A horn is tuned by shifting its fixed contact, and this arm carries that contact. Datum: the rivet axis at the root, x along the arm, heights from the root's upper face.

- The root lies between an 8 mm round spacer and a 6.5 mm rivet head, between cheeks 8.1 mm apart that run to x = 9 mm. The rivet is 3 mm and feeds the current.
- The fixed point has a 1.5 mm shank and a 1.0 mm head. Its face sits 1.5 mm high at x = 18 mm, level, and takes 6 N downward.
- An M3 x 0.5 screw presses down at x = 29.6, y = 6.0 mm through an insulator pegged into the arm with a 1.8 mm peg.
- The arm must follow the screw by itself for nearly two turns outward, and stay elastic two turns inward.
- It must stand still while the other contact hammers at 450 Hz.
- Yearly need: 500,000.

The arm is both a spring and the fixed side of a contact, so it must be much stiffer than the leaf it meets. I use spring steel strip 0.8 mm thick, from a progressive die, tinned and baked.

It is 8 mm wide at the root, narrows to 5 mm at the point and then turns off to the screw. A 0.5 mm step up at x = 11.5 mm, at 10° and with a 3.2 mm radius, sets the point's height. The die bends that step further than it sits, so the arm presses up on the screw with about 9 N. At roughly 10 N/mm that preload lasts for nearly two turns outward.

At the edge of the rivet head, 6 N × 14.8 mm plus 9 N × 26.4 mm gives about 380 MPa. Two turns inward add about 10 N at the screw and bring it to roughly 700 MPa, still elastic in tempered strip.

Holes are 3.1 mm for the rivet, 1.6 mm for the point and 2 mm for the peg.

The part in CadQuery (millimetres):

```python
"""Contact arm, drawn as it sits in the horn; z = 0 is the root's underside, 0.8 mm below the brief's datum."""

from math import atan2, cos, degrees, radians, sin, tan
import cadquery as cq

SCREW_AT = cq.Vector(22 * cos(radians(-156)), 22 * sin(radians(-156)), 0)
RIVET_X, RIVET_Y = 8, -20
RIVET_HOLE = 3.1
BREAKER_ANGLE = 147
BREAKER = cq.Location((RIVET_X, RIVET_Y, 0), (0, 0, 1), BREAKER_ANGLE)
CHEEK_L = 9
ROOT_W, LEAF_W, POINT_AT, NOTCH_R = 8, 5, 18, 0.6
ARM_T = 0.8
LEAF_STEP = 0.5
ARM_JOGGLE = dict(at=11.5, rise=LEAF_STEP, angle=10, radius=3.2, t=ARM_T)  # overbent here, the arm keeps its point level
PEG_HOLE = 2
POINT_HOLE = 1.6


def joggled(outline, at, rise, angle, radius, t):
    """A strip of that outline, with two opposite bends across x that step it up."""
    run = rise / tan(radians(angle))
    d = t / 2 * tan(radians(angle / 2))
    low_1, low_2 = (at + d, 0), (at + run + d, rise)
    top_1, top_2 = (at - d, t), (at + run - d, rise + t)
    strip = (
        cq.Workplane("XZ")
        .polyline([(-10, 0), low_1, low_2, (40, rise), (40, rise + t), top_2, top_1, (-10, t)])
        .close()
        .extrude(10, both=True)
    )
    # inside of each bend, then outside
    for (x, z), r in [(top_1, radius), (low_2, radius), (low_1, radius + t), (top_2, radius + t)]:
        strip = strip.edges("|Y").edges(cq.selectors.NearestToPointSelector((x, 0, z))).fillet(r)
    return strip.intersect(outline)


def leaf_outline(height):
    """From the root to the point."""
    return (
        cq.Workplane("XY")
        .moveTo(0, ROOT_W / 2)
        .threePointArc((-ROOT_W / 2, 0), (0, -ROOT_W / 2))
        .lineTo(CHEEK_L, -ROOT_W / 2)
        .lineTo(POINT_AT, -LEAF_W / 2)
        .lineTo(POINT_AT, LEAF_W / 2)
        .lineTo(CHEEK_L, ROOT_W / 2)
        .close()
        .extrude(height, both=True)
    )


def arm_outline(height):
    tip = cq.Vector(*(BREAKER.inverse * cq.Location(SCREW_AT)).toTuple()[0])
    point = cq.Vector(POINT_AT, 0, 0)
    arm = tip - point
    middle = (tip + point) * 0.5
    slot = (
        cq.Workplane("XY")
        .center(middle.x, middle.y)
        .slot2D(arm.Length + LEAF_W, LEAF_W, degrees(atan2(arm.y, arm.x)))
        .extrude(height, both=True)
    )
    return (
        leaf_outline(height)
        .union(slot)
        .edges("|Z")
        .edges(cq.selectors.NearestToPointSelector((POINT_AT, LEAF_W / 2, 0)))
        .fillet(NOTCH_R)
        .faces(">Z")
        .workplane(origin=(0, 0, 0))
        .hole(RIVET_HOLE)
        .moveTo(POINT_AT, 0)
        .hole(POINT_HOLE)
        .moveTo(tip.x, tip.y)
        .hole(PEG_HOLE)
    )


result = joggled(arm_outline(2 * (LEAF_STEP + ARM_T)), **ARM_JOGGLE)
```
